A 150 W servo motor stands shaft-down in a closed robot forearm and drives a belt. It needs a mount that also tensions the belt and leads the motor's heat into the cast frame. Positions are from the elbow axis, x toward the tool, in mm.

- Frame: three ribs with M4 threads at (15, 39), (73, 35.5) and (73, 45).
- Motor: axis at (45.1, 23), 40 square, pilot 30, two M4 screws at (28.8, 39.3) and (61.4, 6.7).
- The belt pulls toward (84, -5) with 87 N at peak. Tensioning needs 2 mm of travel each way along x.
- Keep clear of the elbow motor, 40 square about the origin, and of another belt whose edge runs from (40, -8.7) to (123, 19.7).
- The frame's wall stands 50 from the centreline.
- Yearly quantity: 1,500.

Heat and stiffness both ask for a solid aluminium plate: 5 mm of 6061, laser cut and tapped. It lies flat on the three ribs, and the motor's flange lies flat on it, so heat has a short metal path to the frame.

Three slots along x, each 4.5 mm wide with 4 mm between end centres, give the 2 mm of travel each way. The belt is tensioned by sliding the plate back before its screws are tightened.

The motor's pilot passes through a 30.3 mm hole, and its two screws hold in threads through the plate, so no nuts are needed underneath.

The outline comes from the neighbours. A notch at the rear keeps 3 mm from the elbow motor, which leaves 1 mm at the end of the travel. The inner edge stops at y = 2.5 and then slants away toward the front, more than 2 mm clear of the other belt. All corners have a 2 mm radius.

CAD program (FreeCAD, mm):

```python
"""Roll motor plate."""

import math

import FreeCAD as App
import Part
from FreeCAD import Vector

LINK_2 = 130
CLEAR = {3: 3.4, 4: 4.5, 5: 5.5, 6: 6.6, 8: 9}  # ISO 273 medium
MOTOR_150 = dict(side=40, length=88, brake=0, pilot=30, circle=46, holes=(45, 225), shaft=8, shoulder=11, key=3, key_out=1.2, tap=3, washer=12)
ROLL_SEATS = [(15, 39), (73, 35.5), (73, 45)]
ROLL_BELT_1 = dict(width=9, teeth=77, small=20, large=64, z=235.2)
ROLL_BELT_2 = dict(width=15, teeth=69, small=18, large=54, z=221.3)
BELT_PITCH = 3
MOTOR_Y = 23
COUNTER_Y = -5
PLATE_T, SLOT_PLAY = 5, 4
ROLL_PLATE = [(5.5, 30), (23, 30), (23, 2.5), (64.5, 2.5), (79.5, 29), (79.5, 49.5), (44, 49.5), (5.5, 44)]


def polar(radius, angle, centre=(0, 0)):
    return centre[0] + radius * math.cos(math.radians(angle)), centre[1] + radius * math.sin(math.radians(angle))


def pitch_radius(belt, wheel):
    return belt[wheel] * BELT_PITCH / (2 * math.pi)


def centre_distance(belt):
    small, large = pitch_radius(belt, "small"), pitch_radius(belt, "large")
    free = belt["teeth"] * BELT_PITCH - math.pi * (small + large)
    return (free + math.sqrt(free**2 - 8 * (large - small) ** 2)) / 4


def behind(driven, belt, y):
    """Where the small pulley stands on the line y, for the belt to be taut."""
    return driven[0] - math.sqrt(centre_distance(belt) ** 2 - (y - driven[1]) ** 2), y


SHAFT_AT = (LINK_2, 0)
COUNTER_AT = behind(SHAFT_AT, ROLL_BELT_2, COUNTER_Y)
ROLL_MOTOR_AT = behind(COUNTER_AT, ROLL_BELT_1, MOTOR_Y)


def motor_holes(motor, centre=(0, 0), turn=0):
    return [polar(motor["circle"] / 2, a + turn, centre) for a in motor["holes"]]


def slot(x, y, play, d):
    """A slot along x through the plate, with play between the centres of its ends."""
    h, r = play / 2, d / 2
    wire = Part.Wire([
        Part.LineSegment(Vector(x - h, y - r, 0), Vector(x + h, y - r, 0)).toShape(),
        Part.Arc(Vector(x + h, y - r, 0), Vector(x + h + r, y, 0), Vector(x + h, y + r, 0)).toShape(),
        Part.LineSegment(Vector(x + h, y + r, 0), Vector(x - h, y + r, 0)).toShape(),
        Part.Arc(Vector(x - h, y + r, 0), Vector(x - h - r, y, 0), Vector(x - h, y - r, 0)).toShape(),
    ])
    return Part.Face(wire).extrude(Vector(0, 0, PLATE_T))


def motor_plate(outline, seats, motor):
    """Slides on its seats along x, to tension the belt, and leads the motor's heat into the frame."""
    points = [Vector(x, y, 0) for x, y in outline]
    plate = Part.Face(Part.makePolygon(points + points[:1])).extrude(Vector(0, 0, PLATE_T))
    corners = [e for e in plate.Edges if abs(e.CenterOfMass.z - PLATE_T / 2) < 1e-6]
    plate = plate.makeFillet(2, corners)
    cuts = [slot(x, y, SLOT_PLAY, CLEAR[4]) for x, y in seats]
    for places, d in (([motor], MOTOR_150["pilot"] + 0.3), (motor_holes(MOTOR_150, motor, 90), 4)):
        for x, y in places:
            cuts.append(Part.makeCylinder(d / 2, PLATE_T, Vector(x, y, 0)))
    return plate.cut(cuts)


def make_roll_motor_plate():
    return motor_plate(ROLL_PLATE, ROLL_SEATS, ROLL_MOTOR_AT)


result = make_roll_motor_plate()
Part.show(result)
```
